The probe winch of a survey boat needs a stand for its gear motor. Zero is the top of the winch's base plate, in the plane of the motor's mounting face.

The motor's shaft is level, 101 mm up, and points through the stand toward the drum. Round it is a 20 mm boss, 3 mm high. The motor has four M5 threads, 18 mm above and below the shaft, 15 mm to one side of it and 41 mm to the other. Two M5 screws come up through the base, 32 mm either side of the shaft and 19 mm toward the drum. A coupling, up to 45 mm thick, turns on the shaft above them.

A slipping coupling limits the torque to 8 N m. The motor weighs 0.8 kg, and waves shake it at up to 3 g. Spray can drip in with the wet line. Five boats a year, one stand in each.

At 8 N m the two base screws, 64 mm apart, see only 125 N up and down. The shaken motor, 24 N at 101 mm up, bends the fold with 2.4 N m, or 15 MPa. A simple angle of 3 mm 5052 sheet carries that and stands the salt without paint. Laser and one bend make it, with no tool to pay for at five a year.

The upright is 110 mm wide, because the motor's far screws stand 41 mm off the shaft and need metal beyond them. It rises 34 mm over the shaft, with its top corners rounded to 10 mm. A 20.5 mm hole lets the motor's boss through, and four 5.5 mm holes take its screws.

The foot is 30 mm deep and points toward the drum, under the coupling. A loose nut would be awkward to hold there once the winch is together, so the foot carries two self-clinching M5 nuts, and the screws go in from below.

CAD program (CadQuery, mm):

```python
"""Motor cheek."""

import cadquery as cq

MOTOR_BOSS = 20
MOTOR_HOLES = [(x, y) for x in (-41, 15) for y in (-18, 18)]
DRUM_Z = 104
WINCH_T, WINCH_BEND, CHEEK_W, CHEEK_OVER, CHEEK_FOOT = 3, 3, 110, 34, 30
CHEEK_SCREWS = [(-32, 19), (32, 19)]
CLEAR = {3: 3.4, 4: 4.5, 5: 5.5, 6: 6.6, 8: 9.0}

CLINCH = {3: (4.2, 6.3, 1.5), 4: (5.4, 7.9, 2), 5: (6.4, 8.7, 2), 8: (10.5, 12.7, 5.5)}  # shank, body, height
AXIS_H = DRUM_Z - WINCH_T
ON_CHEEK = cq.Workplane("XZ", origin=(0, 0, AXIS_H))  # z out of its outer face


def cheek(pattern):
    top = AXIS_H + CHEEK_OVER
    bend = WINCH_T + WINCH_BEND
    bracket = (
        cq.Workplane("YZ")
        .moveTo(0, top)
        .lineTo(0, bend)
        .tangentArcPoint((bend, 0), relative=False)
        .lineTo(CHEEK_FOOT, 0)
        .lineTo(CHEEK_FOOT, WINCH_T)
        .lineTo(bend, WINCH_T)
        .tangentArcPoint((WINCH_T, bend), relative=False)
        .lineTo(WINCH_T, top)
        .close()
        .extrude(CHEEK_W / 2, both=True)
        .edges("|Y")
        .edges(">Z")
        .fillet(10)
    )
    bracket = bracket.cut(
        cq.Workplane("XY").pushPoints(CHEEK_SCREWS).circle(CLINCH[5][0] / 2).extrude(WINCH_T)
    )
    for d, spots in pattern:
        bracket = bracket.cut(ON_CHEEK.pushPoints(spots).circle(d / 2).extrude(-WINCH_T))
    return bracket


def make_motor_cheek():
    return cheek(((MOTOR_BOSS + 0.5, [(0, 0)]), (CLEAR[5], [(-x, y) for x, y in MOTOR_HOLES])))


result = make_motor_cheek()
```
